This is the outer frame of the load backrest on a driverless forklift, which keeps boxes from sliding back into the mast. We build 150 trucks a year, with one on each.

Heights are from the floor with the forks down, widths from the centre plane. Two upright steel tabs on the carriage carry it. Their outer faces are 450 mm out on each side, they end 493 mm up, and their front edges are flush with the fork face. The frame must reach at least 850 mm up, stay within 1,020 mm overall width, and not stand ahead of the fork face. A crossrail and uprights will be cut to fit inside it afterwards. With the mast tilted back, a full load leans on the backrest with about 1 kN, spread over the part above 625 mm. Corners get bumped by pallets and people.

One bent bar avoids two welded corners in the place that gets hit. I take 30 x 10 mm flat bar in S355 and bend it the easy way, across its 10 mm, to a 60 mm centre-line radius. The 30 mm side then lies fore and aft, where the load pushes.

The legs fit outside the tabs, so the bow is 920 mm wide. They start 440 mm above the floor and lap the tabs by 53 mm for welding. The top stands at 955 mm.

The load's middle is near 790 mm, 297 mm above the tabs. Shared by two legs, 1,000 x 297 / 2 on a section modulus of 10 x 30²/6 = 1,500 mm³ gives 99 MPa. Turned the other way, the same bar would have a third of that modulus and see about 300 MPa.

The part in CadQuery (millimetres):

```python
"""Backrest bow. Forward is +x, and x = 0 is the middle of the bar's 30 mm side, 15 mm behind the fork face."""

import cadquery as cq

REST_HALF = 460
REST_TOP = 955
REST_FOOT = 440
REST_W = 30
REST_T = 10
REST_R = 60

inner, top = REST_HALF - REST_T, REST_TOP - REST_T
outer_r, inner_r = REST_R + REST_T / 2, REST_R - REST_T / 2

result = (
    cq.Workplane("YZ")
    .moveTo(-REST_HALF, REST_FOOT)
    .lineTo(-REST_HALF, REST_TOP - outer_r)
    .tangentArcPoint((-REST_HALF + outer_r, REST_TOP), relative=False)
    .lineTo(REST_HALF - outer_r, REST_TOP)
    .tangentArcPoint((REST_HALF, REST_TOP - outer_r), relative=False)
    .lineTo(REST_HALF, REST_FOOT)
    .lineTo(inner, REST_FOOT)
    .lineTo(inner, top - inner_r)
    .tangentArcPoint((inner - inner_r, top), relative=False)
    .lineTo(-inner + inner_r, top)
    .tangentArcPoint((-inner, top - inner_r), relative=False)
    .lineTo(-inner, REST_FOOT)
    .close()
    .extrude(REST_W / 2, both=True)
)
```
